- Sliding stop between a spring and a tapping spindle; its underside, the datum, is the spindle's home face.
- Slides on an 8 mm pin; rests at home on the pin's 10 mm shoulder.
- Spring above: 19 outside, 14 inside, 111 N at home and 221 N at full travel.
- Spindle below: flat end, 10.5 to 26.7 across.
- Runs in a 28 mm bore. The bore's floor is 7 mm above the datum and has a 20 mm opening for the spring.
- Must stop the spindle after exactly 5 mm of lift, taking 2,000 N.
- Knocks back onto its shoulder after each push; greased.
- 3,000 a year.

The flange has to be 2 mm thick: 7 mm to the floor less 5 mm of lift. At 27 mm across it clears the bore by 0.5 mm a side and still overlaps the floor all round the 20 mm opening. At the stop it is simply squeezed between spindle and floor, over about 247 mm², so 2,000 N makes only 8 MPa.

The repeated knock on the narrow shoulder matters more than that load, so it is C45, turned from bar, hardened and blackened. An 8.2 mm hole lets it slide on the pin. A spigot 13.4 mm across and 3 mm tall centres the spring with 0.3 mm a side. Its top edge is chamfered to lead the coil on, and a 0.5 mm radius at its foot avoids a sharp corner in hardening.

CAD program (FreeCAD, mm):

```python
"""Stop washer."""

import FreeCAD as App
import Part
from FreeCAD import Vector

EDGE, ROOT_R = 0.3, 0.5  # broken edges, inside corners
POST_D = 8
WASHER_D, WASHER_T, WASHER_PLAY = 27, 2, 0.2
SPIGOT_D, SPIGOT_L = 13.4, 3  # centres the compression spring

washer = Part.makeCylinder(WASHER_D / 2, WASHER_T)
spigot = Part.makeCylinder(SPIGOT_D / 2, WASHER_T + SPIGOT_L)
washer = washer.fuse(spigot).removeSplitter()

root = [
    e for e in washer.Edges
    if isinstance(e.Curve, Part.Circle)
    and abs(e.Curve.Radius - SPIGOT_D / 2) < 0.01
    and abs(e.CenterOfMass.z - WASHER_T) < 0.01
]
washer = washer.makeFillet(ROOT_R, root)

rim = [e for e in washer.Edges if e.CenterOfMass.z > WASHER_T + SPIGOT_L - 0.01]
washer = washer.makeChamfer(EDGE, rim)

hole = Part.makeCylinder((POST_D + WASHER_PLAY) / 2, WASHER_T + SPIGOT_L + 2, Vector(0, 0, -1))
result = washer.cut(hole)
Part.show(result)
```
